This front ring closes a small tilting camera, keeps its lens module in place and leaves the view free. Along the optical axis, with the tilt axis as zero and forward positive, the camera's round ABS shell ends in a rim at 2 mm, with an outer radius of 7.85 and a bore of radius 6.95; the module has a shoulder of 8 mm diameter that ends at 2.55, then a barrel of 7 mm diameter up to 3.5. The whole camera turns by 80° inside a nose that leaves 8.5 mm of radius round the tilt axis, it bears only the push of a finger, and 100,000 are needed a year.

The ring is turned by hand with the camera and carries almost no load, so what counts is a clean look and a sure fit. Black ABS, injection moulded, gives both, and can be glued to a shell of the same plastic.

It starts at the shell's rim with the same 7.85 mm radius and ends at 4 mm. Two bevels take off the outer corner, so the farthest point is √(7.85² + 2²) = 8.1 mm from the tilt axis, inside the 8.5 mm.

A spigot of radius 6.9 enters the shell by 1 mm. It has 0.05 mm of room for glue and a chamfer to start it.

The opening is 7.2 mm wide, 0.1 mm clear of the barrel all round, and flares toward the front so that it does not cut into the picture. Behind it, the ring overlaps the module's shoulder by 0.4 mm and stands 0.05 mm in front of it, so the module cannot come out.

The model, in build123d:

```python
"""Camera bezel."""

import math
from build123d import *

WALL = 1.0
DRAFT = 1.5
GAP = 0.1
LEAD_IN = 0.3
CAMERA_R = 7.9
CAMERA_FACE = -4
BEZEL_T = 2
BARREL_D = 7


def lean(height, draft=DRAFT):
    return abs(height) * math.tan(math.radians(draft))


def profile(plane, points):
    with BuildSketch(plane) as outline:
        Polygon(*points, align=None)
    return outline.sketch


def turned(points, mode=Mode.ADD, x=0):
    """A body of revolution about the upright through x, from (radius, z)."""
    revolve(profile(Plane.XZ, [(x + r, z) for r, z in points]), Axis((x, 0, 0), (0, 0, 1)), mode=mode)


RIM_Z = -CAMERA_FACE - BEZEL_T

outer, inner, face = CAMERA_R - lean(RIM_Z), CAMERA_R - WALL, -CAMERA_FACE
hole = BARREL_D / 2 + GAP
with BuildPart() as bezel:
    turned([(hole, face - 0.4), (hole + 1.2, face), (outer - 1.2, face), (outer - 0.4, face - 1), (outer, RIM_Z), (inner, RIM_Z), (inner, RIM_Z - 0.7), (inner - LEAD_IN, RIM_Z - 1),
            (inner - WALL, RIM_Z - 1), (inner - WALL - 0.1, face - 1.4), (hole, face - 1.4)])

result = bezel.part
```
